Two upright legs on a robot's neck plate hold the bearings of its nodding head; one of them also holds the servo. One design should serve both places. 40 a year.

Datum: the head's level axis, and the robot's middle plane.

- Neck plate: top 185 mm below the axis, M4 holes 50 from the middle plane and 15 either side of the axis.
- Bearing housing: a 30 mm boss on the axis, passing outward. Its flange bolts on from the inside with M3 screws 20 either side. The leg's outer face lies 70 from the middle plane.
- Servo: output 54 below the axis, case 40.4 x 20, its upper end 10.1 above the output. Its lead leaves at that end. Screw holes 49.5 x 10.
- The head's neck opening leaves 60 of width at the ends of the nod.
- Stall torque: 3.6 N m about the axis.

Bearing and servo must keep their distance, or the gears bind. Cutting both seats into one sheet in one pass fixes the distance between the seats, so the leg is laser-cut from 3 mm 5052 aluminium and folded once.

The housing's hole is 30.2 and the servo's window 40.6 x 20.2; both act as pilots, and the screws only clamp. Each pilot lets its part shift 0.1. With those of the two gears, that can bring the centres 0.4 closer, while teeth of module 1.5 have only 0.25 x 1.5 = 0.375 between tip and root. So the servo must be pushed down against the window's lower end before its screws are tightened; the centres then close by 0.3 - 0.1 = 0.2 at most. A notch at the window's upper end, 5 wide and 3 deep, lets the servo's lead through.

The leg is 54 wide, inside the 60 allowed. Beside the window two strips of 16.9 remain. The stall torque bends them by 3600 / 1380 = 2.6 MPa, so stiffness and room set the size, not strength.

The foot is 34 long and turns inward under the head, with two 4.5 holes. The sheet is symmetrical from front to back, so turning it half round makes the opposite leg. The window without a servo stays open.

The part in CadQuery (millimetres):

```python
"""Yoke leg."""

import cadquery as cq

HEAD_Z = 838
LEG_X, LEG_W, LEG_FOOT, LEG_BOLT = 70, 54, 34, (50, 15)
HOUSING_D = 30
HOUSING_BOLT_Y = 20
GEAR_MODULE = 1.5
PINION_TEETH = 24
SEGMENT_TEETH = 48
GEAR_CENTRES = GEAR_MODULE * (PINION_TEETH + SEGMENT_TEETH) / 2
PILOT_PLAY = 0.2  # servo, housing, pinion and segment each sit in a pilot; together they can close the gears' centres by 0.4, but tooth tips meet the roots at 0.375, so the servo is seated low in its window
SERVO_CASE, SERVO_MID, SERVO_HOLES = (40.4, 20), -10.1, (49.5, 10)  # standard servo
SERVO_NOTCH = (5, 3)  # width and depth of the notch that lets the lead through the window
THICK = 3
BASE_T = 4
BASE_Z = 106
BASE_TOP = BASE_Z + BASE_T
POST_L = 540
NECK_Z = BASE_TOP + POST_L
SIDES = (-1, 1)

LEG_FACE = cq.Workplane("YZ", origin=(LEG_X, 0, HEAD_Z))
HOUSING_HOLES = [(s * HOUSING_BOLT_Y, 0) for s in SIDES]
SERVO_ON_LEG = cq.Workplane("YZ", origin=(LEG_X, 0, HEAD_Z - GEAR_CENTRES + SERVO_MID))
LEG_HOLES = [(LEG_BOLT[0], s * LEG_BOLT[1]) for s in SIDES]


def make_yoke_leg():
    """Drawn as the right leg, with z up from the floor: the head's axis lies at z = 838, the robot's middle plane at x = 0. Both legs are one piece; the left one's window takes the servo."""
    foot = NECK_Z + THICK
    top = HEAD_Z + LEG_W / 2
    # bent sheet with an inside radius of one thickness
    leg = (
        cq.Workplane("XZ")
        .moveTo(LEG_X - LEG_FOOT, foot)
        .lineTo(LEG_X - 2 * THICK, foot)
        .tangentArcPoint((LEG_X, foot + 2 * THICK), relative=False)
        .lineTo(LEG_X, top)
        .lineTo(LEG_X - THICK, top)
        .lineTo(LEG_X - THICK, foot + 2 * THICK)
        .tangentArcPoint((LEG_X - 2 * THICK, foot + THICK), relative=False)
        .lineTo(LEG_X - LEG_FOOT, foot + THICK)
        .close()
        .extrude(LEG_W / 2, both=True)
        .edges("|X and >Z")
        .fillet(LEG_W / 2 - 2)
    )
    # head housing
    leg = (
        leg.copyWorkplane(LEG_FACE)
        .pushPoints([(0, 0)])
        .hole(HOUSING_D + PILOT_PLAY)
        .pushPoints(HOUSING_HOLES)
        .hole(3.4)
    )
    # servo window, its screws and the notch for the lead
    leg = (
        leg.copyWorkplane(SERVO_ON_LEG)
        .rarray(SERVO_HOLES[1], SERVO_HOLES[0], 2, 2)
        .hole(3.4)
        .pushPoints([(0, 0)])
        .rect(SERVO_CASE[1] + PILOT_PLAY, SERVO_CASE[0] + PILOT_PLAY)
        .cutBlind(-5)
        .pushPoints([(0, SERVO_CASE[0] / 2)])
        .slot2D(2 * SERVO_NOTCH[1], SERVO_NOTCH[0], 90)
        .cutBlind(-THICK)
    )
    # foot bolts
    return (
        leg.copyWorkplane(cq.Workplane("XY", origin=(0, 0, foot + THICK)))
        .pushPoints(LEG_HOLES)
        .hole(4.5)
    )


result = make_yoke_leg()
```
